The upper cover of a window cleaning robot, 100,000 a year, is also its handle: one hand, spanning 90 mm at most, carries 1.1 kg by it. With X lengthwise and Z up from the glass, it meets the base at Z 32 on an oval of 66.8 mm radius about the cleaning pads' axes at X ±73, over a lip 2 mm high and 65.6 mm in outer radius; 2.9 mm screws rise from towers at Z 52, (±117, ±26), (48, 53.5) and (-48, -53.5), and a 4 mm rope passes at X ±133.5. A fan tower of 21.4 mm radius reaches Z 83 below it, its screw heads Z 85.4, and its air must escape, and it holds an M12 button at X -83.5, an M8 socket at X -101.5, a 20 mm loudspeaker at X 113.7, a lamp board at (83, ±20.5), a 33.5 mm disc, a window from X 66 to 105.5 and two 93 mm grip plates. Each plate has five air slots, and reaches through the cover with two hooks at X ±33, Z 74, and a 1.6 mm post at X 24.5 (-24.5 on the +Y side), Z 75.5.

A visible cover with this many seats is best moulded in one piece, and ABS gives it a good surface. The wall is 2 mm.

The fan tower needs height in the middle, so a crowned spine rises there to Z 89.5, with a boss for the disc on top. Two leaning scoops waist it to 68 mm at its foot, which makes the handle. The wall is 2.7 mm thick at the scoops, so 1.6 mm remains behind the grip plates' seats.

Air leaves by a slot in the floor of each end recess. The slot runs on up the end wall, and as it is open through the floor, the mould's core can form it without a slide. The grip plates' seats and the holes behind them run in from the side, so they need a slide on each long side. More air leaves through slots behind the grip plates.

The window's recess is 1.2 mm deep in a 2 mm deck, so the deck is thickened below it to leave 1.8 mm. Six bosses reach down to Z 52 for the screws. The moulding is fed in the middle, and the 5 mm hole that removes the sprue is hidden under the disc.

The part in FreeCAD (millimetres):

```python
"""Shell."""

import math

import FreeCAD as App
import Part
from FreeCAD import Vector

WALL = 2
DRAFT = 0.6  # ribs, bosses and bores
LEAD_IN = 0.3
CORNER_R, ROOT_R = WALL / 2, WALL / 4  # inside corners between walls, and at the roots of ribs and bosses
PAD_X = 73  # pad axes, from the middle
SEAM_Z, DECK_Z, CROWN_Z = 32, 69, 89.5
SHELL_SIDE = [(67, SEAM_Z), (66.3, 41.5), (63.3, 43.5), (58.8, 62), (50.5, DECK_Z)]  # half width, height
CREASE_R, FOOT_BLEND, RIM_BLEND = 1.5, 1.2, 2.5
CROWN_ALONG, CROWN_ACROSS = 390, 115  # radii of the spine
SCOOP_Y, SCOOP_R, SCOOP_LEAN, SCOOP_BLEND = 34.2, 210, 20, 3.5  # finger scoops that waist the spine
RECESS_X, RECESS_HALF, RECESS_FLARE, RECESS_DRAFT = 60, 20, 16, 4
RECESS_CORNER, RECESS_BLEND = 3, 1.5
EXHAUST_W, EXHAUST_X, EXHAUST_H, EXHAUST_DRAFT = 37, 62.3, 7.5, 5  # slots in the floor of each recess, which run on up its end wall
DISC_D, DISC_Z, DISC_BOSS_D = 33.5, 91, 37
SPRUE_HOLE = 5  # under the disc, where the shell's sprue is drilled out
TRIM_SUNK = 1.2
TRIM_GAP = 0.1
WINDOW_X, WINDOW_HALF, WINDOW_CORNER = (66, 100, 105.5), (19, 25), 1.5
LAMP_X, LAMP_SLOT = 81, (34, 7)
SOUND_D, SOUND_PITCH, SOUND_ROWS = 1.5, 4, [(118, 4), (113.7, 3)]
BUTTON_X, SOCKET_X, POCKET_W, POCKET_DEEP = -83.5, -101.5, 17.5, 0.6
POCKET_Z = DECK_Z - POCKET_DEEP
EYE_X, EYE_D, EYE_TUBE_D = 133.5, 4.5, 8.5  # rope eyes
NOTCH_X, NOTCH_D, NOTCH_Z = 134.5, 11, 42.5
LIP_R, LIP_H, LIP_GAP = (64.6, 65.6), 2, 0.2
GRIP_HALF, GRIP_FOOT_HALF, GRIP_FOOT_Z, GRIP_END_Z, GRIP_TOP_Z, GRIP_CORNER = 46.5, 44.5, 69.5, 77.2, 83, 1.8
GRIP_SUNK = 1.1
VENT_LEANS = (-15, -13, 0, 13, 15)
VENT_PITCH = 8.2
VENT_Z = 76.7
VENT_L = 8.5
VENT_BEHIND = 3  # width of the shell's slots, behind those of the grip inserts
FEED_AT = (24.5, 75.5)
FEED_HOLE = 3
HOOK_TIP = 2.4
HOOK_X = 33
HOOK_Z = 74
HOOK_W = 4
HOOK_T = 1
HOOK_RIB_Y = 28
HOOK_CATCH_Y = 28.15
BIG_SCREW = (2.9, 9.5)
SMALL_SCREW = (2.2, 6.5)
SHELL_SCREWS = [(117, 26), (117, -26), (48, 53.5), (-117, -26), (-117, 26), (-48, -53.5)]
TOWER_Z = 52
BOSS_D = 6.2
SMALL_BOSS_D = 4.8
LIGHT_HOLE_X = 20.5
LIGHT_ROW_Y = 2
UPPER_LIGHT_Z = 61
SPEAKER_X = 113.7
SPEAKER_D = 20
SPEAKER_OPEN = 16.8
SPEAKER_Z = 66
BUTTON_THREAD = 12
SOCKET_THREAD = 8
Z_AXIS = Vector(0, 0, 1)


def tan(degrees):
    return math.tan(math.radians(degrees))


def polar(radius, degrees):
    return radius * math.cos(math.radians(degrees)), radius * math.sin(math.radians(degrees))


def both_ends(shape):
    """A shape and its copy, half a turn about Z away."""
    return [shape, shape.rotated(Vector(0, 0, 0), Z_AXIS, 180)]


def inner_edges(face):
    """The edges round the holes of a face."""
    outer = face.OuterWire
    return [e for w in face.Wires if not w.isSame(outer) for e in w.Edges]


def moved_in(points, by):
    """A rising side profile, moved square to itself toward the axis."""
    ways = [Vector(b[0] - a[0], b[1] - a[1], 0).normalize() for a, b in zip(points, points[1:])]
    normals = [Vector(-w.y, w.x, 0) for w in ways]
    moved = []
    for p, m, n in zip(points, normals[:1] + normals, normals + normals[-1:]):
        q = Vector(p[0], p[1], 0) + (m + n) * (by / (1 + m.dot(n)))
        moved.append((q.x, q.y))
    return moved


def turned(*points):
    """A body of revolution about Z from (radius, height) points."""
    corners = [Vector(r, 0, z) for r, z in points]
    profile = Part.Face(Part.makePolygon(corners + corners[:1]))
    return profile.revolve(Vector(0, 0, 0), Z_AXIS, 360)


def oval(side, crease):
    """A body with half-round ends about the pad axes, from its side profile."""
    points = [Vector(PAD_X, r, z) for r, z in side]
    edges, start = [], points[0]
    for before, corner, after in zip(points, points[1:], points[2:]):
        u, v = (before - corner).normalize(), (after - corner).normalize()
        half = u.getAngle(v) / 2
        first = corner + u * (crease / math.tan(half))
        last = corner + v * (crease / math.tan(half))
        middle = corner + (u + v).normalize() * (crease / math.sin(half) - crease)
        edges.append(Part.LineSegment(start, first).toShape())
        edges.append(Part.Arc(first, middle, last).toShape())
        start = last
    closing = [start, points[-1], Vector(PAD_X, 0, side[-1][1]), Vector(PAD_X, 0, side[0][1]), points[0]]
    edges += [Part.LineSegment(a, b).toShape() for a, b in zip(closing, closing[1:])]
    face = Part.Face(Part.Wire(edges))
    end = face.revolve(Vector(PAD_X, 0, 0), Vector(0, 0, -1), 180)
    flank = face.extrude(Vector(-2 * PAD_X, 0, 0))
    pieces = both_ends(end) + both_ends(flank)
    return pieces[0].multiFuse(pieces[1:]).removeSplitter()


def drafted(outline, z_root, z_tip, angle=DRAFT):
    """An outline raised or hung from z_root, and narrowing toward z_tip; outline(grow) gives its wire."""
    root = outline(0).translated(Vector(0, 0, z_root))
    tip = outline(-abs(z_tip - z_root) * tan(angle)).translated(Vector(0, 0, z_tip))
    return Part.makeLoft([root, tip], True, True)


def post(d_tip, z_root, z_tip, angle=DRAFT):
    """A boss, or the pin that cores a hole."""
    return turned((0, z_root), (d_tip / 2 + abs(z_tip - z_root) * tan(angle), z_root), (d_tip / 2, z_tip), (0, z_tip))


def bore(d, z_mouth, z_end, angle=0.0):
    """A hole with a lead-in at its mouth."""
    lead = math.copysign(LEAD_IN, z_end - z_mouth)
    return turned((0, z_mouth), (d / 2 + LEAD_IN, z_mouth), (d / 2, z_mouth + lead), (d / 2 - abs(z_end - z_mouth) * tan(angle), z_end), (0, z_end))


def pilot(screw, z_mouth, z_end):
    return bore(0.8 * screw[0], z_mouth, z_end, DRAFT)


def block(x, y, z_root, z_tip, angle=DRAFT):
    """A drafted rib or pad over the spans x and y."""
    (x0, x1), (y0, y1) = sorted(x), sorted(y)

    def plan(grow):
        corners = [(x0 - grow, y0 - grow), (x1 + grow, y0 - grow), (x1 + grow, y1 + grow), (x0 - grow, y1 + grow)]
        return Part.makePolygon([Vector(a, b, 0) for a, b in corners + corners[:1]])

    return drafted(plan, z_root, z_tip, angle)


def slot(a, b, radius, normal=Z_AXIS):
    """The outline of a slot with its end centres at a and b."""
    way = (b - a).normalize() * radius
    side = normal.cross(way)
    return Part.Wire([
        Part.LineSegment(a - side, b - side).toShape(),
        Part.Arc(b - side, b + way, b + side).toShape(),
        Part.LineSegment(b + side, a + side).toShape(),
        Part.Arc(a + side, a - way, a - side).toShape(),
    ])


def arched(foot, end, top, corner, grow, place):
    """A trapezoid with an arched far side and rounded corners, from (position, half width) at its foot and end."""
    (u0, v0), (u1, v1) = foot, end
    way = Vector(u1 - u0, v1 - v0, 0).normalize()
    out = Vector(-way.y, way.x, 0)
    rise = top - u1
    radius = (v1**2 + rise**2) / (2 * rise)
    centre = Vector(top - radius, 0, 0)
    # centres of the corners
    foot_at = Vector(u0 + corner, v0 - corner * (1 + out.x) / out.y, 0)
    off = (Vector(u0, v0, 0) - centre).dot(out) - corner
    end_at = centre + out * off + way * math.sqrt((radius - corner)**2 - off**2)
    arch = (end_at - centre).normalize()
    half = []
    for at, m, n in ((foot_at, Vector(-1, 0, 0), out), (end_at, out, arch)):
        half += [at + w * (corner + grow) for w in (m, (m + n).normalize(), n)]
    points = half + [Vector(top + grow, 0, 0)] + [Vector(p.x, -p.y, 0) for p in reversed(half)]
    p = [place(q.x, q.y) for q in points]
    return Part.Wire([
        Part.Arc(p[0], p[1], p[2]).toShape(),
        Part.LineSegment(p[2], p[3]).toShape(),
        Part.Arc(p[3], p[4], p[5]).toShape(),
        Part.Arc(p[5], p[6], p[7]).toShape(),
        Part.Arc(p[7], p[8], p[9]).toShape(),
        Part.LineSegment(p[9], p[10]).toShape(),
        Part.Arc(p[10], p[11], p[12]).toShape(),
        Part.LineSegment(p[12], p[0]).toShape(),
    ])


def scoop(depth):
    """The cone of the finger scoop on the -Y side, reaching so deep into the spine."""
    def radius(z):
        return SCOOP_R + (z - DECK_Z) * tan(SCOOP_LEAN) + depth * math.hypot(1, tan(SCOOP_LEAN))

    cone = turned((0, 30), (radius(30), 30), (radius(100), 100), (0, 100))
    return cone.rotated(Vector(0, 0, 0), Z_AXIS, -90).translated(Vector(0, -SCOOP_Y - SCOOP_R, 0))


def end_recess(inset):
    top, reach = 100, 100
    at_top = inset + (top - DECK_Z) * tan(RECESS_DRAFT)

    def plan(grow):
        grow += at_top
        x0, x1 = RECESS_X - grow, RECESS_X + reach + grow
        y0, y1 = [RECESS_HALF + (x - RECESS_X) * tan(RECESS_FLARE) + grow / math.cos(math.radians(RECESS_FLARE)) for x in (x0, x1)]
        corners = [(x0, -y0), (x1, -y1), (x1, y1), (x0, y0)]
        return Part.makePolygon([Vector(x, y, 0) for x, y in corners + corners[:1]])

    body = drafted(plan, top, 30, RECESS_DRAFT)
    uprights = [e for e in body.Edges if e.BoundBox.ZLength > 60 and e.CenterOfMass.x < PAD_X]
    return body.makeFillet(RECESS_CORNER + inset, uprights)


def spine(inset):
    """The crowned, waisted hump on the deck."""
    half_l, half_w = 130, 62

    def sag(half, radius):
        return [k * half**2 / (2 * radius) for k in (-1, 1, -1)]

    surface = Part.BezierSurface()
    surface.increase(2, 2)
    for i, u in enumerate(sag(half_l, CROWN_ALONG - 2 * inset)):
        for k, v in enumerate(sag(half_w, CROWN_ACROSS - inset)):
            surface.setPole(i + 1, k + 1, Vector(half_l * (i - 1), half_w * (k - 1), CROWN_Z - inset + u + v))
    body = surface.toShape().extrude(Vector(0, 0, -60))
    body = body.common(Part.makeBox(300, 150, 60, Vector(-150, -75, 45)))
    body = body.cut(both_ends(scoop(1.35 * inset)))  # thicker behind the grip inserts
    crown = max(body.Faces, key=lambda f: f.BoundBox.ZMax)
    edges = [e for e in crown.Edges if RECESS_HALF < abs(e.CenterOfMass.y) < half_w - 2]
    body = body.makeFillet(SCOOP_BLEND - inset, edges)
    body = body.cut(both_ends(end_recess(inset)))
    crown = max(body.Faces, key=lambda f: f.BoundBox.ZMax)
    edges = [e for e in crown.Edges if RECESS_X - 5 < abs(e.CenterOfMass.x) < half_l - 15 and abs(e.CenterOfMass.y) < 38]
    return body.makeFillet(max(RECESS_BLEND - inset, CORNER_R), edges)


def on_bevel(point, inset=0):
    """Whether a point lies on the bevel round the deck, at the deck's height or above it."""
    (r0, z0), (r1, z1) = moved_in(SHELL_SIDE[-2:], inset)
    r = math.hypot(max(abs(point.x) - PAD_X, 0), point.y)
    return point.z > DECK_Z - inset - 0.1 and abs(r - r1 - (point.z - z1) * (r1 - r0) / (z1 - z0)) < 0.01


def bevel_edges(body, inset=0):
    edges = []
    for e in body.Edges:
        start, span = e.FirstParameter, e.LastParameter - e.FirstParameter
        if all(on_bevel(e.valueAt(start + t * span), inset) for t in (0.1, 0.5, 0.9)):
            edges.append(e)
    return edges


def skin(inset):
    """The shell as one solid, or the room that lies so far inside it."""
    (r0, z0), (r1, z1) = SHELL_SIDE[-2:]
    side = moved_in([*SHELL_SIDE[:-1], (r0 + 4.5 * (r1 - r0), z0 + 4.5 * (z1 - z0))], inset)
    side[0] = (side[0][0], SEAM_Z)
    top, r = DISC_Z - (inset + TRIM_SUNK if inset else 0), DISC_BOSS_D / 2 - inset / 2
    body = Part.makeBox(300, 150, 50, Vector(-150, -75, DECK_Z - inset - 50))
    body = body.fuse(spine(inset)).removeSplitter()
    if not inset:
        level = [f for f in body.Faces if f.BoundBox.ZLength < 0.001]
        deck = max(level, key=lambda f: f.CenterOfMass.z)
        body = body.makeFillet(FOOT_BLEND, inner_edges(deck))
    body = body.common(oval(side, CREASE_R))
    if not inset:
        body = body.makeFillet(RIM_BLEND, bevel_edges(body))
    boss = turned((0, top - 8), (r + 6, top - 8), (r, top), (0, top))  # boss of the centre disc
    body = body.fuse(boss.rotated(Vector(0, 0, 0), Z_AXIS, 45)).removeSplitter()
    if not inset:
        crown = max([f for f in body.Faces if len(f.Wires) > 1], key=lambda f: f.BoundBox.ZMax)
        body = body.makeFillet(RIM_BLEND, inner_edges(crown))
        body = body.makeFillet(1, max(body.Faces, key=lambda f: f.CenterOfMass.z).Edges)
    return body


def window_outline(grow=0.0):
    (x0, x1, x2), (y0, y1) = WINDOW_X, WINDOW_HALF
    return arched((x0, y0), (x1, y1), x2, WINDOW_CORNER, grow, lambda u, v: Vector(u, v, 0))


def pocket_outline(grow=0.0):
    return slot(Vector(SOCKET_X, 0, 0), Vector(BUTTON_X, 0, 0), POCKET_W / 2 + grow)


def grip_seat(depth, y_out):
    """The recess of a grip insert, which stands on its lower edge."""
    outline = arched((GRIP_FOOT_Z, GRIP_FOOT_HALF), (GRIP_END_Z, GRIP_HALF), GRIP_TOP_Z, GRIP_CORNER, TRIM_GAP,
                     lambda u, v: Vector(v, y_out, u + TRIM_GAP))
    return scoop(depth).common(Part.Face(outline).extrude(Vector(0, -20 - y_out, 0)))


def vent_slots(length, width):
    """The shell's five slots behind those of a grip insert, which fan out a little."""
    solids = []
    for k, lean in enumerate(VENT_LEANS, -(len(VENT_LEANS) // 2)):
        x, z = polar((length - width) / 2, 90 - lean)
        middle, half = Vector(k * VENT_PITCH, -45, VENT_Z), Vector(x, 0, z)
        outline = slot(middle - half, middle + half, width / 2, Vector(0, 1, 0))
        solids.append(Part.Face(outline).extrude(Vector(0, 21, 0)))
    return solids


def hook_slots():
    width = HOOK_W + 0.4
    return [Part.makeBox(2 * HOOK_T, 18, width, Vector(x - HOOK_T, 1 - HOOK_RIB_Y - 18, HOOK_Z - width / 2))
            for x in (HOOK_T - HOOK_X, HOOK_X - HOOK_T)]


def feed_hole():
    """Ends at the tip of the post on a grip insert's back, level with those of its hooks."""
    return Part.makeCylinder(FEED_HOLE / 2, 20, Vector(FEED_AT[0], HOOK_TIP - HOOK_CATCH_Y - 20, FEED_AT[1]), Vector(0, 1, 0))


def exhaust_slot():
    """The core comes up through the recess's floor to form it."""
    under = DECK_Z - WALL - 1
    grow = (DECK_Z - under) * tan(EXHAUST_DRAFT)
    return block((RECESS_X - 5, EXHAUST_X + grow), (-EXHAUST_W / 2 - grow, EXHAUST_W / 2 + grow), under, DECK_Z + EXHAUST_H, EXHAUST_DRAFT)


def shell_pilot(x, y):
    """A screw's hole, which ends a wall's thickness under the bevel."""
    (r0, z0), (r1, z1) = moved_in(SHELL_SIDE[-2:], WALL)
    r = math.hypot(max(abs(x) - PAD_X, 0), y) + 0.4 * BIG_SCREW[0]
    return pilot(BIG_SCREW, TOWER_Z, z0 + (r - r0) * (z1 - z0) / (r1 - r0)).translated(Vector(x, y, 0))


def rope_notch(grow=0.0):
    return post(NOTCH_D + 2 * grow, DECK_Z, NOTCH_Z - grow, 1.5).translated(Vector(NOTCH_X, 0, 0))


def eye_tube(z_root, z_tip):
    return drafted(lambda grow: slot(Vector(EYE_X, 0, 0), Vector(EYE_X + 6, 0, 0), EYE_TUBE_D / 2 + grow), z_root, z_tip)


def oval_band(r, z):
    inner, outer = [Part.Face(slot(Vector(-PAD_X, 0, z[0]), Vector(PAD_X, 0, z[0]), radius)).extrude(Vector(0, 0, z[1] - z[0]))
                    for radius in r]
    return outer.cut(inner)


def make_room():
    """The room inside the shell, less its ribs and bosses."""
    under = DECK_Z - WALL
    room = skin(WALL)
    room = room.makeFillet(CORNER_R, bevel_edges(room, WALL))
    room = room.cut([post(BOSS_D, DECK_Z + 10, TOWER_Z).translated(Vector(x, y, 0)) for x, y in SHELL_SCREWS])
    roots = [e for e in room.Edges if e.BoundBox.ZMin > TOWER_Z + 1
             and any(all(math.hypot(v.X - x, v.Y - y) < BOSS_D / 2 + 0.3 for v in e.Vertexes) for x, y in SHELL_SCREWS)]
    room = room.makeFillet(ROOT_R, roots)

    solids = both_ends(rope_notch(WALL)) + both_ends(eye_tube(NOTCH_Z - 1, SEAM_Z))
    for side in (1, -1):  # ribs on which the grip inserts catch
        solids += both_ends(block((side * (HOOK_X - 0.4), side * (HOOK_X + 1.6)), (-36, -HOOK_RIB_Y), CROWN_Z, under + 3))
    solids.append(drafted(lambda grow: window_outline(1.5 + grow), under + 1, SPEAKER_Z, 10))  # backs the window's recess
    solids.append(drafted(lambda grow: pocket_outline(1.5 + grow), under + 1, POCKET_Z - WALL, 10))
    for y in (-LIGHT_HOLE_X, LIGHT_HOLE_X):
        solids.append(post(SMALL_BOSS_D, under + 0.5, UPPER_LIGHT_Z).translated(Vector(LAMP_X + LIGHT_ROW_Y, y, 0)))
    # seat and guide pins of the loudspeaker
    solids.append(post(SPEAKER_D, under + 1, SPEAKER_Z).translated(Vector(SPEAKER_X, 0, 0)))
    for solid in solids:
        room = room.cut(solid)
    room = room.fuse(post(SPEAKER_OPEN, SPEAKER_Z - 0.5, under).translated(Vector(SPEAKER_X, 0, 0))).removeSplitter()
    for k in range(4):
        x, y = polar(SPEAKER_D / 2 + 1.1, 100 + k * 160 / 3)
        room = room.cut(post(1.8, under + 0.5, SPEAKER_Z - 2).translated(Vector(SPEAKER_X + x, y, 0)))
    return room


def make_shell():
    under = DECK_Z - WALL
    cuts = [make_room()]
    cuts.append(oval_band((LIP_R[0] - LIP_GAP, LIP_R[1] + LIP_GAP), (SEAM_Z, SEAM_Z + LIP_H + LIP_GAP)))
    cuts += [shell_pilot(*at) for at in SHELL_SCREWS]
    for y in (-LIGHT_HOLE_X, LIGHT_HOLE_X):
        cuts.append(pilot(SMALL_SCREW, UPPER_LIGHT_Z, under - 0.5).translated(Vector(LAMP_X + LIGHT_ROW_Y, y, 0)))
    for solid in [
        rope_notch(),
        post(EYE_D, NOTCH_Z, SEAM_Z).translated(Vector(EYE_X, 0, 0)),
        exhaust_slot(),
        grip_seat(GRIP_SUNK, -45),
        *vent_slots(VENT_L, VENT_BEHIND),
        *hook_slots(),
        feed_hole(),
    ]:
        cuts += both_ends(solid)
    disc_floor = DISC_Z - TRIM_SUNK
    cuts.append(Part.makeCylinder(DISC_D / 2 + TRIM_GAP, 2, Vector(0, 0, disc_floor)))
    cuts.append(Part.makeCylinder(SPRUE_HOLE / 2, 3 * WALL, Vector(0, 0, disc_floor - 1.5 * WALL)))
    window = Part.Face(window_outline(TRIM_GAP)).extrude(Vector(0, 0, TRIM_SUNK))
    cuts.append(window.translated(Vector(0, 0, DECK_Z - TRIM_SUNK)))
    cuts.append(drafted(lambda grow: pocket_outline(0.3 + grow), DECK_Z, POCKET_Z, 20))

    # openings through the deck
    lamp = Part.makeBox(LAMP_SLOT[1], LAMP_SLOT[0], 4, Vector(LAMP_X - LAMP_SLOT[1] / 2, -LAMP_SLOT[0] / 2, DECK_Z - 4))
    cuts.append(lamp.makeFillet(1.5, [e for e in lamp.Edges if e.BoundBox.ZLength > 3]))
    for x, count in SOUND_ROWS:
        for k in range(count):
            cuts.append(Part.makeCylinder(SOUND_D / 2, 4, Vector(x, (k - (count - 1) / 2) * SOUND_PITCH, DECK_Z - 4)))
    cuts.append(Part.makeCylinder(BUTTON_THREAD / 2 + 0.1, 4, Vector(BUTTON_X, 0, DECK_Z - 4)))
    cuts.append(Part.makeCylinder(SOCKET_THREAD / 2 + 0.1, 4, Vector(SOCKET_X, 0, DECK_Z - 4)))

    shell = skin(0)
    for solid in cuts:
        shell = shell.cut(solid)
    return shell.removeSplitter()


result = make_shell()
Part.show(result)
```
